Two equal plates, side by side 73 mm apart, form the lower arm of a folding hoist that tips a dumper's bed. Datum is the base pivot, with the first axis toward the knee pivot. The base pivot is a 35 mm tube welded through both plates. The knee takes a 20 mm pin at 580 mm. A cylinder's foot hangs on another 20 mm pin at 40 mm along and 135 mm below. A 5 mm web will be welded between the plates from 380 to 530 mm, 29 to 34 mm below the axis. At its relief pressure the cylinder pushes back on each plate with 10 kN, 22 to 32 degrees to the axis. Folded, the arm rises at 18.6 degrees, with the ground 270 mm under the base pivot. Mud, rain, hands nearby; 600 a year.

The cylinder's push acts about 140 mm from the base pivot, so the knee answers with 10 x 140 / 580 = 2.4 kN across the arm. At 190 mm along, where the arm narrows beyond its heel, this bends it with 0.94 kN m. The plate is 97 mm deep there and 6 mm thick: 100 MPa, under half of what S235 yields at.

Laser cutting gives the curved outline at no extra cost. The heel joins the arm in an 80 mm hollow radius, because a sharp inner corner would start a crack. Round the pivots I leave radii of 34, 28 and 36 mm. The heel stays about 127 mm off the ground when folded.

The base hole is 35.3 mm, so the tube slips in for welding. The 20 mm holes are reamed in line afterwards. The outline's edges are broken by 0.3 mm, and the plate is powder coated.

The model, in build123d:

```python
"""Lower arm plate. Origin on the base pin; its heel carries the cylinder's foot."""

from math import acos, atan2, cos, hypot, sin
from build123d import *

EDGE_BREAK = 0.3  # on the cut edges that a hand meets, where a piece is too large for the tumbler and is brushed
LOWER_L = 580
RAM_FOOT = (40, -135)  # on the lower arm
PLATE_T = 6
BOSS_D = 35
PIN_HOLE = 20
X, Y, Z = Vector(1, 0, 0), Vector(0, 1, 0), Vector(0, 0, 1)
CUT = Mode.SUBTRACT


def at(origin, z=Z, x=None):
    """The place whose z axis points along z."""
    z = Vector(z).normalized()
    return Location(Plane(origin, x_dir=x or (Y if abs(z.X) > 0.99 else X - z * z.X), z_dir=z))


def wrapped(*circles, on=Plane.XY):
    """The face inside a belt laid anticlockwise round circles (x, y, radius); a negative radius is a hollow."""
    spans = []
    for (x0, y0, r0), (x1, y1, r1) in zip(circles, circles[1:] + circles[:1]):
        out = atan2(y1 - y0, x1 - x0) - acos((r0 - r1) / hypot(x1 - x0, y1 - y0))
        spans.append((Vector(x0 + r0 * cos(out), y0 + r0 * sin(out)), Vector(x1 + r1 * cos(out), y1 + r1 * sin(out))))
    with BuildSketch() as face:
        with BuildLine():
            for (a, b), (c, _) in zip(spans, spans[1:] + spans[:1]):
                Line(a, b)
                if (c - b).length > 1e-6:
                    TangentArc(b, c, tangent=b - a)
        make_face()
    return on * face.sketch


def holes(d, points, along=Z, reach=3000):
    """Holes that run half of reach each way from their points."""
    with Locations(*[at(p, along) for p in points]):
        Cylinder(d / 2, reach, mode=CUT)


def break_edges(part, t, size):
    """Chamfers the cut edges of a sheet t thick on both its faces, but not the rims of round holes. Size 0 leaves them square, as they come off the laser."""
    if size:
        cut = part.faces().filter_by(lambda face: 2 * face.area < t * sum(edge.length for edge in face.edges()))
        skins = part.faces() - cut
        chamfer([edge for edge in cut.edges() if edge in skins.edges() and not edge.is_closed], size)


edge = EDGE_BREAK

with BuildPart() as p:
    extrude(wrapped((0, 0, 34), (*RAM_FOOT, 28), (190, -142, -80), (LOWER_L, 0, 36)), PLATE_T)
    holes(BOSS_D + 0.3, [(0, 0)])
    holes(PIN_HOLE, [(LOWER_L, 0), RAM_FOOT])
    break_edges(p.part, PLATE_T, edge)

result = p.part
```
